A drone's GPS mast stands on a thin upper plate, directly above the battery socket. It needs support from the lower plate too, or it will shake. Positions are in mm from the rotors' middle, tail toward +y.

- The plates' inner faces are 25 apart; each plate is 2 thick.
- The mast's foot has four M3 screws at (±8, 98) and (±8, 114), which reach 5 into this part.
- M3 × 6 screws come up through the lower plate at (±15.5, 96) and (±24, 114).
- The socket is 22 wide and 11 high, from y = 100 to 122. Its ears reach x = ±19.5 near y = 111, with nuts up to 6 high. The plug enters from the rear, and two 4.5 wires leave toward the front.
- The mast must not resonate with the rotors, which turn at about 4,500 rpm in hover and reach 6,500 rpm, or 108 Hz. Their propellers have two blades, so they also pulse twice a turn, at up to 217 Hz.
- 120 a year.

Stiffness is the task, and the socket is the obstacle, so the part is a low bridge: a thick top on legs that stand either side of the socket.

The top is 8 mm thick, 31 × 25 mm under the mast's foot, and widens to meet the legs. It holds four brass inserts in 5.5 mm deep holes. Underneath, 17 mm stays free for the 11 mm socket.

Four bosses, 7.6 mm across, stand on the lower plate's screws. On each side a 2.4 mm rib joins front and rear boss over the full height, so the mast cannot rock them fore and aft. Between the front bosses 23 mm stays open for the wires, and the rear is open for the plug.

Printed PA12 gives this shape without a tool. The mast's first mode is estimated at about 120 Hz, only a little above 108 Hz. It is not clear of the blades' pulses, which reach 120 Hz at 3,600 rpm, somewhat below hover. So as drawn the mast misses this need, and its first mode must rise clear of 217 Hz. About 240 Hz, twice today's, takes four times the stiffness at the same weight. The bridge cannot give that alone: even on a rigid foot, the mast's 5 mm steel rod would keep the mode below 180 Hz. The rod must grow to 8 mm, which makes it 6.6 times as stiff, and the bridge must be milled from aluminium, with M3 threads in place of the inserts. The mast must then be tested through the whole speed range, above all near 3,600 rpm and at full speed.

The model, in build123d:

```python
"""Mast bridge. Straddles the battery socket and ties the mast's foot to both plates."""

from build123d import *

ARM_D = 25
INSERT_D = 4
INSERT_HOLE = 5.5  # its depth
WALL_BOSS_D = 7.6
RIB_T = 2.4
MAST_Y = 106
FOOT_PITCH = 16
BRIDGE_LEGS, BRIDGE_TOP = [(15.5, 96), (24, 114)], (31, 25, 8)  # stands between the plates under the foot
SIDES = (-1, 1)
FLIP = Location((0, 0, 0), (180, 0, 0))


def at(x=0, y=0, z=0):
    return Location((x, y, z))


def both(points):
    """Each point on the right and on the left."""
    return [(s * p[0], *p[1:]) for p in points for s in SIDES]


BRIDGE_HOLES = both(BRIDGE_LEGS)
FOOT_HOLES = both([(FOOT_PITCH / 2, MAST_Y + s * FOOT_PITCH / 2) for s in SIDES])

under = ARM_D - BRIDGE_TOP[2]
with BuildPart() as bridge:
    with BuildSketch():
        for leg_pair in (BRIDGE_HOLES[::2], BRIDGE_HOLES[1::2]):
            SlotArc(Edge.make_line(*leg_pair), RIB_T)
        with Locations(*BRIDGE_HOLES):
            Circle(WALL_BOSS_D / 2)
    extrude(amount=ARM_D, dir=(0, 0, 1))
    with BuildSketch(Plane.XY.offset(under)):
        Polygon(*BRIDGE_HOLES[1::2], *BRIDGE_HOLES[-2::-2], align=None)
        with Locations((0, MAST_Y)):
            RectangleRounded(*BRIDGE_TOP[:2], 3)
    extrude(amount=BRIDGE_TOP[2])
    with Locations(*[at(*p) * FLIP for p in BRIDGE_HOLES], *[at(*p, ARM_D) for p in FOOT_HOLES]):
        Hole(INSERT_D / 2, INSERT_HOLE)

result = bridge.part
```
